Beside the exhaust inlet of a wafer-coating head, a foil screen lets nitrogen seep out to keep powder away. Design the back that closes the space behind the screen, below and outside it.

- Origin: the head's centre at bench level; x outward, y lengthwise, z up, in mm.
- Two end plates, inner faces at y = ±126, carry the part. Each has a slot 17.5 wide, 1.5 high and 4.5 deep, centred at x = 41, z = 4.85.
- The part may become 350 K hotter than the frame that spaces the plates.
- The screen is a curved 0.3 mm foil, 250.5 long. One edge lies flat at x = 32.5, z = 5.05, the other upright at x = 59.45, z = 32. Hold both edges, yet let the foil be changed.
- A 4.76 mm nitrogen tube at x = 53.75, z = 8.5 blows outward.
- The housing wall is at x = 61.5; wafers pass at z = −2.5.
- It sees 400 °C, spent gas and dilute hydrofluoric acid.
- Make 200 a year.

An L-shaped sheet closes the corner below and outside the screen with a single fold. It is 0.8 mm 304, laser cut and folded, which stands the heat. Dilute hydrofluoric acid slowly attacks 304, so each cleaning must be short and rinsed off at once, and a thinned sheet replaced along with the end plates and their frame, since its tongues can't leave the slots. Its outer face stays 1.1 mm from the housing wall, and its underside 6.6 mm above the wafer.

Both long edges are hemmed back over the sheet. Each open hem leaves a 1.6 mm channel, 3.5 mm deep along its flat, where the 0.3 mm foil lies loose. The foil can be pinched out, and no separate clips are needed.

Heat sets the length. If the sheet heats alone it grows 250 × 17.5e-6 × 350 = 1.53 mm. It is 250 mm long without its tongues, 2 mm shorter than the gap between the end plates, and is welded to only one of them. A play of 1.5 mm would be 0.03 mm too small, with nothing left for cutting tolerance; 2 mm leaves 0.47 mm. The foil gets as hot, and at 250.5 mm it has only 1.5 mm of play, so its designer is asked to cut it to 250 mm too.

A tongue at each end, 16 mm wide and 4 mm long, enters the plate's slot. With the play all at the free end, 2 mm of tongue is still engaged there, so that end is carried while it slides.

CAD program (CadQuery, mm):

```python
"""Vent shield back. Hems along both edges hold the screen; its tongues lie in the end plates.

Drawn midway between the end plates; in place it sits GROWTH / 2 along y, against the plate it is welded to.
"""

import cadquery as cq

RISER_Y = 134
RISER_INSET = 8
SHIELD_L = 2 * (RISER_Y - RISER_INSET)
GROWTH = 2  # end play between the end plates, for 1.53 of growth at 350 K over their frame
FLOAT_L = SHIELD_L - GROWTH
BACK_T = 0.8
HEM_L = 3.5
VENT_LIP, VENT_X, VENT_Z, VENT_TOP = 32.5, 60, 4.5, 32
TONGUE_X = 41
TONGUE_W = 16
TONGUE_L = 4

radius = 1.5 * BACK_T
half_t = BACK_T / 2
outer = radius + half_t
inner = radius - half_t

back = (
    cq.Workplane("XZ")
    # outside of the bends, from the lower hem to the upper
    .moveTo(VENT_LIP + HEM_L, VENT_Z + radius + outer)
    .hLine(-HEM_L)
    .threePointArc((VENT_LIP - outer, VENT_Z + radius), (VENT_LIP, VENT_Z - half_t))
    .lineTo(VENT_X - radius, VENT_Z - half_t)
    .tangentArcPoint((outer, outer))
    .lineTo(VENT_X + half_t, VENT_TOP)
    .threePointArc((VENT_X - radius, VENT_TOP + outer), (VENT_X - radius - outer, VENT_TOP))
    .vLine(-HEM_L)
    # inside of the bends, back to the lower hem
    .hLine(BACK_T)
    .vLine(HEM_L)
    .threePointArc((VENT_X - radius, VENT_TOP + inner), (VENT_X - half_t, VENT_TOP))
    .lineTo(VENT_X - half_t, VENT_Z + radius)
    .tangentArcPoint((-inner, -inner))
    .lineTo(VENT_LIP, VENT_Z + half_t)
    .threePointArc((VENT_LIP - inner, VENT_Z + radius), (VENT_LIP, VENT_Z + radius + inner))
    .hLine(HEM_L)
    .close()
    .extrude(FLOAT_L / 2, both=True)
)

tongues = cq.Workplane("XY", origin=(TONGUE_X, 0, VENT_Z)).box(
    TONGUE_W, FLOAT_L + 2 * TONGUE_L, BACK_T
)

result = back.union(tongues)
```
